A pinion sits on a servo motor's 35 shaft, and something must clamp it endwise against the shaft's collar. That piece is yours.

Take the pinion's end face as datum. The shaft stops 1 short of it and has an M12 thread in its end. The pinion's bore is 35, with a keyway that reaches 20.8 from the axis; its tooth roots lie at 61 diameter. Beyond the end face the housing leaves 20, but the turn reducer, which reaches under part of the pinion, leaves only 17. Allow for a clamping force of 40 kN. The key carries the torque, and the drive reverses constantly in grease. Yearly need: 120.

The shaft ends 1 short, so a disc across the pinion's face puts the whole screw force into the pinion. It is turned from 42CrMo4 bar.

At 50 diameter it stays inside the tooth roots and still bears on 3 mm beyond the keyway's corners. Over the ring between 36 and 49, inside the chamfers, the pressure is 40,000 / 870 = 46 MPa.

Only 17 mm is free. A disc of 14 with a 12 mm socket head on top would need 26, so the M12 screw is countersunk and ends flush, 3 mm clear of the reducer. The countersink leaves 7.3 of full thickness. The force acts at a radius of about 10 and is held at about 21, which gives 40,000 x 11 / 2π = 70,000 N mm across a radial section. Counting only those 7.3 mm, that is 70,000 / (18.25 x 7.3² / 6) = 430 MPa, a cautious figure that calls for alloy steel.

The model, in CadQuery:

```python
"""Turn pinion cap."""

import cadquery as cq

CLEARANCE = {3: 3.4, 4: 4.5, 5: 5.5, 6: 6.6, 8: 9.0, 10: 11.0, 12: 13.5, 16: 17.5, 20: 22.0}
COUNTERSINK = 2.24  # ISO 10642: the head, in diameters

d, thickness = 50, 14
edge = 0.5
end_screw = 12

cap = (
    cq.Workplane("XY")
    .circle(d / 2)
    .extrude(thickness)
    .edges("%CIRCLE")
    .chamfer(edge)
    .faces(">Z")
    .workplane()
    .cskHole(CLEARANCE[end_screw], COUNTERSINK * end_screw, 90)
)

result = cap
```
